This buffer ends the swing of a robot's shoulder in both directions. It is backed by a steel core bolted to the robot's leg. About the shoulder axis, the core spans radii of 58 to 85 mm and is 25 mm deep, with a head that overhangs it by 1.5 mm. A lug on the arm, covering radii of 54 to 84 mm and 22 mm of the depth, must first touch 20 mm before either end of the core. An ordinary strike carries about 33 J; a runaway is estimated at up to 139 J and must not let the lug reach the core. Gear grease may reach it. It has to be replaceable on site without adhesive, and 600 are needed each year.

Two separate pads would each need bonding, and bonded pads are slow to change on site. One closed loop round the core needs no glue, and the core's head keeps it on.

The struck ends fill the whole 20 mm. The lug presses on 22 × 30 mm, so I choose a hard rubber, NBR of 90 Shore A, which also stands grease. By estimate an ordinary strike squeezes it 8.5 mm at 10 kN, about 15 MPa. A runaway takes 13 to 14 mm, which leaves about 4.5 mm before the lug would reach the core's head. Both figures are to be tested, and the sleeve is checked after a runaway.

Along the inner and outer sides the rubber only ties the ends together, so 4 mm is enough. The section is the same over all 25 mm of depth, so it presses and cures in a simple two-part mould.

The model, in FreeCAD:

```python
"""Stop sleeve."""

import math
import FreeCAD as App
import Part
from FreeCAD import Vector

STOP_RING = (54, 89)
STOP_WALL = 4
STOP_SPAN = 66
STOP_PAD = 20
STOP_L = 25
STOP_CORNER = 3


def polar(r, angle):
    return r * math.cos(math.radians(angle)), r * math.sin(math.radians(angle))


def sector(radii, middle, span, corner, inset=0):
    """A piece of a ring about the origin, with round corners; inset moves its two straight ends in."""
    along = Vector(*polar(1, span / 2))
    inward = Vector(*polar(1, span / 2 - 90))

    def round_corner(r, centre_r):
        """Start, middle and end of a corner arc, from the ring's arc to the straight end."""
        off = inset + corner
        centre = along * math.sqrt(centre_r**2 - off**2) + inward * off
        on_ring = centre * (r / centre.Length)
        on_end = centre - inward * corner
        bulge = (on_ring - centre) + (on_end - centre)
        return on_ring, centre + bulge * (corner / bulge.Length), on_end

    def flip(points):
        return [Vector(v.x, -v.y, 0) for v in points]

    inner = round_corner(radii[0], radii[0] + corner)
    outer = round_corner(radii[1], radii[1] - corner)
    inner_low, outer_low = flip(inner), flip(outer)

    edges = [
        Part.Arc(outer_low[0], Vector(radii[1], 0, 0), outer[0]).toShape(),
        Part.Arc(*outer).toShape(),
        Part.LineSegment(outer[2], inner[2]).toShape(),
        Part.Arc(inner[2], inner[1], inner[0]).toShape(),
        Part.Arc(inner[0], Vector(radii[0], 0, 0), inner_low[0]).toShape(),
        Part.Arc(*inner_low).toShape(),
        Part.LineSegment(inner_low[2], outer_low[2]).toShape(),
        Part.Arc(outer_low[2], outer_low[1], outer_low[0]).toShape(),
    ]
    face = Part.Face(Part.Wire(edges))
    return face.rotated(Vector(0, 0, 0), Vector(0, 0, 1), middle)


def stop_block_outline(grow=0):
    return sector((STOP_RING[0] + STOP_WALL - grow, STOP_RING[1] - STOP_WALL + grow), 0, STOP_SPAN, STOP_CORNER + grow, STOP_PAD - grow)


sleeve = sector(STOP_RING, 0, STOP_SPAN, STOP_CORNER).extrude(Vector(0, 0, STOP_L))
result = sleeve.cut(stop_block_outline().extrude(Vector(0, 0, STOP_L)))
Part.show(result)
```
